- Connects a control wire to a switch contact inside an overload relay. One shape must serve three positions.
- Wire side: 12 to 16 AWG (up to 2.05 mm copper), clamped by an M3×6 screw through a 6.6 mm square plate, 0.8 mm thick. The screw enters from the front, rising 30° toward the rear.
- Datum: where the screw's axis meets the face under the plate.
- Contact side: a level surface 6.9 mm above the datum. In two positions it carries a silver tip 2.8 mm across, centred 4.6 mm behind the datum. In the third it carries a bronze leaf, 4.4 mm wide, lapping from 3.2 to 6.2 mm behind.
- Housing: the part slides in sideways; 7.8 mm lies between the slot's floor and the cover. Behind the screw is an opening 4.4 mm high, measured square to the axis.
- Electrical load: 5 A at most, 600 V AC.
- Surrounding air: -20 to 60 °C.
- Quantity: 150,000 a year.

At 150,000 a year, a wire clamp and a contact seat that share one current path suit a single stamped strip. Brass C260 conducts well, is ductile enough to draw a collar, takes a thread, and can be resistance-welded to the silver tip or bronze leaf.

- **Strip:** 1 mm thick and 7.6 mm wide, which leaves 0.2 mm under the cover. Beside the screw hole, 4.6 mm² remain, so 5 A gives 5 / 4.6 = 1.1 A/mm².
- **Collar:** the sheet alone would hold only two pitches of M3. A collar drawn 1.1 mm out of the back makes 2.1 mm, or 4.2 pitches. At 4 mm across it fits the 4.4 mm opening. With the thickest wire, 6 - 0.8 - 2.05 = 3.15 mm of screw is left, enough to fill the thread.
- **Pad:** it leans 30° to stand square to the screw, and its 6.8 mm of flat length supports the whole clamp plate.
- **Shelf:** two bends of about 60°, with 0.8 mm inside radius, lead to the level shelf. It ends 6.2 mm behind the datum, 0.2 mm past the silver tip and level with the end of the leaf's lap.

The part in OpenSCAD (millimetres):

```openscad
// Terminal. A control terminal for 12 to 16 AWG, with a drawn M3 collar

$fn = 96;

TILT = 30;
TERMINAL_T = 1;
TERMINAL_R = 0.8;
TERMINAL_W = 7.6;
COLLAR_H = 1.1;
TERMINALS = [[-59.5, 14], [-33, 14], [-15, 14]];
SHELF_Z = 20.9;
SHELF_L = 6.2;
eps = 0.01;

function step(start, length, angle) = start + length * [cos(angle), sin(angle)];

// Points given along a terminal's screw and up its pad.
function tilted(origin, points, tilt = TILT) =
    [for (p = points) step(step(origin, p[0], tilt), p[1], tilt + 90)];

TERMINAL_LINE = concat(
    tilted([0, 0], [[0.5, -3.3], [0.5, 4.3]]),
    [for (y = [-0.3, SHELF_L]) [y, SHELF_Z - TERMINAL_T / 2 - TERMINALS[0][1]]]
);

function heading(a, b) = atan2(b[1] - a[1], b[0] - a[0]);

// The arc around corner b, shifted to the left of the line by side.
function bend(a, b, c, radius, side) =
    let (
        from = heading(a, b),
        turn = heading(b, c) - from,
        s = sign(turn),
        centre = step(b, radius / cos(turn / 2), from + turn / 2 + 90 * s),
        n = ceil($fn * abs(turn) / 360)
    )
    [for (i = [0 : n]) step(centre, radius - s * side, from + turn * i / n - 90 * s)];

// One edge of the strip, from the line's start to its end.
function edge(line, radius, side) =
    let (last = len(line) - 1)
    concat(
        [step(line[0], side, heading(line[0], line[1]) + 90)],
        [for (i = [1 : last - 1])
            each bend(line[i - 1], line[i], line[i + 1], radius, side)],
        [step(line[last], side, heading(line[last - 1], line[last]) + 90)]
    );

// The section of a strip that is bent along a line, with that inside radius.
module band(line, thickness, radius) {
    left = edge(line, radius + thickness / 2, thickness / 2);
    right = edge(line, radius + thickness / 2, -thickness / 2);
    polygon(concat(left, [for (i = [len(right) - 1 : -1 : 0]) right[i]]));
}

module terminal() {
    difference() {
        union() {
            rotate([90, 0, 90])
                linear_extrude(TERMINAL_W, center = true)
                    band(TERMINAL_LINE, TERMINAL_T, TERMINAL_R);
            // The collar, rooted in the middle of the pad
            rotate([TILT - 90, 0, 0])
                translate([0, 0, TERMINAL_T / 2])
                    cylinder(d = 3 + TERMINAL_T, h = TERMINAL_T / 2 + COLLAR_H);
        }
        rotate([TILT - 90, 0, 0])
            translate([0, 0, -eps])
                cylinder(d = 3, h = TERMINAL_T + COLLAR_H + 2 * eps);
    }
}

terminal();
```
